A hard-chromed rod, 75 mm in diameter and 0.03 to 0.06 mm under that size, slides 600 mm at up to 550 mm/s and turns slowly as well. It needs a plain bearing in a steel gland, whose bore is 85 mm over 35 mm of length, opening at the inner end into a recess 92.5 mm across and 3 mm deep. Side load reaches about 1.6 kN. A grease nipple on one side of the gland feeds a ring groove at the bearing's outer end, next to a rod seal, and any surplus must escape inward so that it doesn't push the seal out. 240 a year are needed.

Phosphor bronze runs well on chrome with grease, and 1,600 N on 75 × 38 mm is only 0.56 MPa.

The bush is turned with an outside of 85.09 mm and pressed in. The press closes the bore by about 0.07 mm, so it is made 75.12 mm and ends near 75.05. That leaves 0.08 to 0.11 mm of clearance on the rod.

A flange 92 mm across and 3 mm thick fills the recess and fixes the depth. The chamfer at the other end leads the bush into its seat.

One groove, 4 mm wide and 1 mm deep, is broached along the whole bore. It carries grease from the ring groove over the full length and lets the surplus out into the barrel, away from the seal.

The model, in CadQuery:

```python
"""Guide bush."""

import cadquery as cq

EDGE, LEAD = 0.5, 1  # broken edge, lead-in chamfer
ROD_D = 75
BUSH_OD = 85
BUSH_L = 38
BUSH_FLANGE = 92
BUSH_FLANGE_T = 3
BUSH_TIGHT, BUSH_BORE = 0.09, ROD_D + 0.12  # the press fit takes 0.07, and the rod lies 0.03 to 0.06 under its size
BUSH_GROOVE_W, BUSH_GROOVE_TOP = 4, BUSH_BORE / 2 + 1  # leads the gland's grease along the bush and into the barrel; it stands opposite the nipple

bush = (
    cq.Workplane("XY")
    .circle(BUSH_FLANGE / 2)
    .extrude(BUSH_FLANGE_T)
    .faces(">Z")
    .workplane()
    .circle((BUSH_OD + BUSH_TIGHT) / 2)
    .extrude(BUSH_L - BUSH_FLANGE_T)
    .faces(">Z")
    .workplane()
    .hole(BUSH_BORE)
)
bush = bush.faces("<Z").edges().chamfer(EDGE)
bush = bush.faces(">Z").edges().chamfer(LEAD)

groove = cq.Workplane("XY").box(BUSH_GROOVE_TOP, BUSH_GROOVE_W, BUSH_L, centered=(False, True, False))

result = bush.cut(groove)
```
